This plate is the floor of a drone's centre frame. Origin at the body's centre, nose toward −y.

From above, M3 threads meet it in eight stem clamps, 105 and 162 mm out on the diagonals, each with two threads 16.5 mm either side of the diagonal. More M3 threads are in posts at (±70, ±122) and in power-board spacers 70 mm out on the diagonals. An M5 insulator stands at (−84, −13).

Below, four leg sockets each take M4 screws at (±122.4, ±53), (±122.4, ±91) and (±103.9, ±72), and have a 16 × 8 mm spigot, 1.8 mm high and long along y, at (±120.4, ±72).

Battery leads rise near (−84, 3) and (−70, 5). Module leads cross near (±44, −102). Foam pads, 40 × 20 mm, hold the modules on the plate at (0, ±100) above and (0, −110) below.

At full thrust the outer clamps pull up with 1.3 kN and the inner ones push down with 1.2 kN, shared with an upper plate. A hard landing levers a leg outward with 42 N m, or about 215 N m on the tip of its skid. Room: 268 mm square, corners cut 171 mm from the centre. We build 200 a year.

All the interfaces lie in one plane, so a flat sheet does the job: 2 mm 7075-T6, laser cut, with no bends. The hard alloy suits a thin plate that takes its share of 1.3 kN at a pair of M3 screws.

The outline is an octagon, 264 mm across its flats and 169 mm from centre to each diagonal side. It reaches past the outermost threads by 7 mm at the diagonal sides and 5.8 mm at the flats, and stays inside the room given.

Holes are 3.4 mm for M3, 4.5 mm for M4 and 5.5 mm for M5. Each leg spigot stands in a 16.2 × 8.2 mm slot, so the edge of the slot takes the sideways push of a landing and the screws take only pull. Whether 2 mm stands a hard landing round those screws is to be tested.

Three large openings take out metal where nothing is screwed down. The one at −x is shorter than the one at +x and set toward +y: it passes the battery leads and leaves metal round the insulator's hole. Of the four slots, 18 × 38 mm, the two toward the nose pass the module leads; the other two only save weight.

CAD program (CadQuery, mm):

```python
"""Lower plate. Its underside is at z = 0, 27 mm below the body's centre."""

import math
import cadquery as cq

ARM_Z = 536  # stems and booms above the floor
STEM_ANGLES = (45, 135, 225, 315)
CLEAR = {3: 3.4, 4: 4.5, 5: 5.5}
PLATE_T, PLATE_HALF, PLATE_CORNER = 2, 132, 169
CLAMP_AT = (105, 162)
CLAMP_H = 50
CLAMP_SCREW_Y = 16.5
POST_AT = (70, 122)
BOARD_HOLE_R = 70
TERMINAL_AT = ((-54, -13), (-54, 5))
FUSE_PITCH = 30
MODULE_Y = 100
LEAD_SLOT_AT = (44, MODULE_Y + 2)
SPLAY = 15.5
STRUT_Y = 72
TRACK = 520
FOAM_D = 40
SOCKET_SCREWS = ((-2, 19), (-20.5, 0), (-2, -19))  # in the plate's plane, from the top of the strut's axis
SOCKET_KEY_X, SOCKET_KEY, SOCKET_KEY_PLAY = -4, (16, 8, 1.8), 0.2  # an oblong spigot there stands in a slot of the plate
SKID_Z = FOAM_D / 2
PLATE_Z = CLAMP_H / 2 + PLATE_T  # outer faces of the plates, from the stems
STRUT_TOP = (ARM_Z - PLATE_Z - SKID_Z) / math.cos(math.radians(SPLAY))  # along the strut, from the skid's axis
STRUT_TOP_X = TRACK / 2 - STRUT_TOP * math.sin(math.radians(SPLAY))
INSULATOR_AT = (TERMINAL_AT[0][0] - FUSE_PITCH, TERMINAL_AT[0][1])


def turned_by(point, angle):
    """A point of the plan, turned about the origin."""
    c, s = math.cos(math.radians(angle)), math.sin(math.radians(angle))
    return (point[0] * c - point[1] * s, point[0] * s + point[1] * c)


def four(x, y):
    return [(x, y), (-x, y), (-x, -y), (x, -y)]


def whole(quarter):
    """All corners of an outline that is symmetric about X and Y, from one quarter of them."""
    half = [*quarter, *[(x, -y) for x, y in reversed(quarter)]]
    return [*half, *[(-x, y) for x, y in reversed(half)]]


def octagon(half, corner):
    cut = corner * math.sqrt(2) - half
    return whole([(cut, half), (half, cut)])


def plate_holes():
    """Screws into the clamps and the posts."""
    return [turned_by((r, y), a) for a in STEM_ANGLES for r in CLAMP_AT for y in (-CLAMP_SCREW_Y, CLAMP_SCREW_Y)] + four(*POST_AT)


def leg_screws():
    return [p for x, y in SOCKET_SCREWS for p in four(STRUT_TOP_X + x, STRUT_Y + y)]


def board_holes():
    return [turned_by((BOARD_HOLE_R, 0), a) for a in STEM_ANGLES]


def window(x, y, width, height, radius):
    """A rounded opening through the plate, as a solid to cut."""
    return cq.Workplane("XY").center(x, y).rect(width, height).extrude(PLATE_T).edges("|Z").fillet(radius)


def make_lower_plate():
    return (
        cq.Workplane("XY")
        .polyline(octagon(PLATE_HALF, PLATE_CORNER))
        .close()
        .extrude(PLATE_T)
        .edges("|Z")
        .fillet(8)
        .cut(window(0, 0, 60, 110, 14))
        .cut(window(78, 0, 68, 72, 14))
        .cut(window(-78, 16, 68, 40, 10))  # the battery's leads rise here
        .faces(">Z")
        .workplane(origin=(0, 0, 0))
        .pushPoints([INSULATOR_AT])
        .hole(CLEAR[5])
        .pushPoints(four(*LEAD_SLOT_AT))
        .slot2D(38, 18, 90)
        .cutThruAll()
        .pushPoints(plate_holes() + board_holes())
        .hole(CLEAR[3])
        .pushPoints(leg_screws())
        .hole(CLEAR[4])
        .pushPoints(four(STRUT_TOP_X + SOCKET_KEY_X, STRUT_Y))
        .slot2D(SOCKET_KEY[0] + SOCKET_KEY_PLAY, SOCKET_KEY[1] + SOCKET_KEY_PLAY, 90)
        .cutThruAll()
    )


result = make_lower_plate()
```
